On a robot's Ø25 tool shaft, a split clamp collar must support the inner ring of a ball bearing that lies out of its reach, and this piece bridges the gap. Upward from the collar's top face, a plate that doesn't turn begins at 6.5 mm, with a Ø34 hole, and the bearing's inner ring, Ø28.8 outside, begins at 10.5 mm. The collar is Ø41 and has three through holes for M3 screws, at 16.5 mm radius and 90° steps; the axial load stays under 100 N, the part is in plain view beside the gripper, and 100 are needed a year.

The ring turns with the shaft and must touch nothing above it but the bearing's inner ring. That gives a stepped shape, turned from bar in 303 stainless, which cuts easily and needs no coating in this visible place.

Its full height is 10.5 mm. The lower 5.8 mm are Ø41, flush with the clamp collar, and stop 0.7 mm short of the fixed plate. From there a Ø28.5 boss, 4.7 mm high, passes through the plate's Ø34 hole. It is just smaller than the inner ring's Ø28.8, so it can't rub on the bearing's shield.

The Ø25.1 bore slides on to the shaft and leaves the boss a 1.7 mm wall, ample for 100 N.

Three M3 threads run through the wide part and take the screws that come up through the collar. The two then go on to the shaft as one piece.

The model, in CadQuery:

```python
"""Spacer ring."""

import cadquery as cq

LEAD_IN = 0.5
SHAFT_D = 25
CLAMP_D = 41
CLAMP_R = 16.5
SPACER_T = 10.5
SPACER_BOSS = (28.5, 4.7)
SCREW_D = 3

SPACER_BODY = SPACER_T - SPACER_BOSS[1]

body = (
    cq.Workplane("XY")
    .circle(CLAMP_D / 2)
    .extrude(SPACER_BODY)
    .edges("%CIRCLE")
    .chamfer(LEAD_IN)
)
boss = cq.Workplane("XY").circle(SPACER_BOSS[0] / 2).extrude(SPACER_T)
bore = cq.Workplane("XY").circle(SHAFT_D / 2 + 0.05).extrude(SPACER_T)
clamp_screws = (
    cq.Workplane("XY")
    .polarArray(CLAMP_R, 90, 180, 3)
    .circle(SCREW_D / 2)
    .extrude(SPACER_BODY)
)

result = body.union(boss).cut(bore).cut(clamp_screws)
```
